To connect the cable, an electrician takes this cover off a switch's terminals by hand, and afterwards presses it back. Positions are from the unit's middle on the busbars' front face, x right, y rearward, z up: the housing is 43.4 mm wide inside at its floor, y -45.7, and widens by 0.5° at each side toward the front, to 43.7 mm at the snap windows and 43.9 mm at this part's plate; it ends at z -95.2, with a window of 4.5 × 2.6 mm in each side wall at y -60.5, z -74.5; the part closes the space below z -70 at about y -75, behind the switch's hinged front. At x 0 a fuse blade 6 mm thick swings out through it and sweeps down to z -84.6, and the hinged front's cheeks swing past outside x ±23.5, above z -85.

This hood comes off at every wiring job, so its snaps must let go. The barbs on its two sprung arms have 45° ramps instead of square faces; I expect them to release at about 30 N, to be tested. The arms are 1.6 mm thick and bend by 0.5 mm, a strain of about 0.9%.

Two ears give the fingers a hold. They reach out to x ±26 below z -85, and above that they are notched back to 23.5 mm to clear the swinging cheeks.

The plate is 1.6 mm thick and 43.2 mm wide, about 0.35 mm clear at each side. A slot 7 mm wide runs from its upper edge to z -87, so the blade passes with 0.5 mm at each side and 2.4 mm below. Aprons beside the contact run back from the upper edge. Moulding in PA6-GF30 with a straight pull forms it all, since the barbs stand outside the outline.

The model, in OpenSCAD:

```openscad
// Lower hood. Covers the lowest jaw and the terminals, and comes off by its ears for wiring.

$fn = 96;
eps = 0.01;

// draft angle; walls of the housing; ribs and hoods
DRAFT = 0.5;
WALL = 1.8;
SHEET = 1.6;
HALF_W = 26;
LOW_W = 23.5;
HALF_H = 97;
RIM = -76;
SNAP_WINDOW = [4.5, 2.6];
SNAP_Y = -60.5;
LOWER_SNAP = -74.5;
BARB = 0.5;
RELEASE_RAMP = 0.75;
IN_LOW = LOW_W - WALL;
IN_H = HALF_H - WALL;
GUARD_T = 1.35;
APRON_Y = -52;
LOWER_HOOD_Z = -70;
CHAMBER = [6.9, 3.9];
CHAMBER_T = 1.5;
SWING_Z = -87;
HOOD_Y = -75.8;
GRIP_EAR = [[19, -80.5], [LOW_W, -80.5], [LOW_W, -85], [HALF_W, -85], [HALF_W, -92], [19, -92]];  // notched for the cheek's swing
GRIP_EAR_Y = -78;
SHUTTER = [-3, 3, -80.8, -76.6];

HOOD_CATCH = SNAP_Y - SNAP_WINDOW[0] / 2 + 0.1;
LOWER_CATCH = HOOD_CATCH - RELEASE_RAMP / 3;

under = HOOD_Y + SHEET;
half = IN_LOW - 0.1;
top = LOWER_HOOD_Z;
corner_r = 1;

function box(u0, u1, v0, v1) = [[u0, v0], [u1, v0], [u1, v1], [u0, v1]];

// The symmetric outline of which this is the right half.
function whole(right) = concat(
    [for (i = [len(right) - 1 : -1 : 0]) [-right[i][0], right[i][1]]],
    right
);

module both() {
    children();
    mirror([1, 0, 0]) children();
}

// Extrudes an outline (x, z) from the depth y0 down to y1.
module rib(y0, y1) {
    translate([0, y0, 0])
        rotate([90, 0, 0])
            linear_extrude(y0 - y1) children();
}

// A convex outline (x, z) that narrows by the draft from y0 up to y1, with its foot sunk in by eps.
module drafted_rib(y0, y1) {
    hull() {
        rib(y0, y0 - eps) children();
        rib(y1, y1 - eps) offset(delta = -(y1 - y0) * tan(DRAFT)) children();
    }
}

// Extrudes an outline (x, y) upwards from the height z.
module prism(z, height) {
    translate([0, 0, z]) linear_extrude(height) children();
}

// A springy arm at each side, from the depth root; its barb stands out to reach and bears at the depth catch. With a ramp it lets go.
module snap_arms(x, z, root, catch, reach, width = 5, barb_w = 2.2, ramp = 0) {
    tip = catch + 2.5;
    both() {
        difference() {
            drafted_rib(root, tip)
                polygon(box(x - SHEET, x + 1, z - width / 2, z + width / 2));
            prism(z - width, 2 * width)
                polygon([
                    [x, root - 1], [x, root], [x + 0.01 * (catch - root), catch], [x, tip],
                    [x, tip + 1], [x + 2, tip + 1], [x + 2, root - 1]
                ]);
        }
        prism(z - barb_w / 2, barb_w)
            polygon([
                [x - 0.5, catch], [x, catch], [reach, catch + ramp],
                [reach, catch + ramp + 0.4], [x, tip], [x - 0.5, tip]
            ]);
    }
}

module plate() {
    low = 0.3 - IN_H;
    rib(under, HOOD_Y)
        difference() {
            polygon(whole(concat(
                [[half, top]],
                [for (a = [0 : -3.75 : -90])
                    [half - corner_r + corner_r * cos(a), low + corner_r + corner_r * sin(a)]],
                [[17, low], [15.5, 1.1 - IN_H]]
            )));
            // the blade's end swings through here
            polygon(box(SHUTTER[0] - 0.5, SHUTTER[1] + 0.5, SWING_Z, top + 1));
        }
}

module grip_ears() {
    both() {
        rib(RIM, GRIP_EAR_Y) polygon(GRIP_EAR);
        prism(GRIP_EAR[5][1], GRIP_EAR[0][1] - GRIP_EAR[5][1])
            polygon([
                [17, HOOD_Y + eps], [17, HOOD_Y], [19, GRIP_EAR_Y],
                [half, GRIP_EAR_Y], [half, HOOD_Y + eps]
            ]);
    }
}

union() {
    plate();
    grip_ears();
    both()
        drafted_rib(under, APRON_Y)
            polygon(box(CHAMBER[0] + CHAMBER_T + 0.2, half, top - GUARD_T, top));
    snap_arms(half, LOWER_SNAP, under, LOWER_CATCH, IN_LOW + 0.15 + BARB, width = 4, ramp = RELEASE_RAMP);
}
```
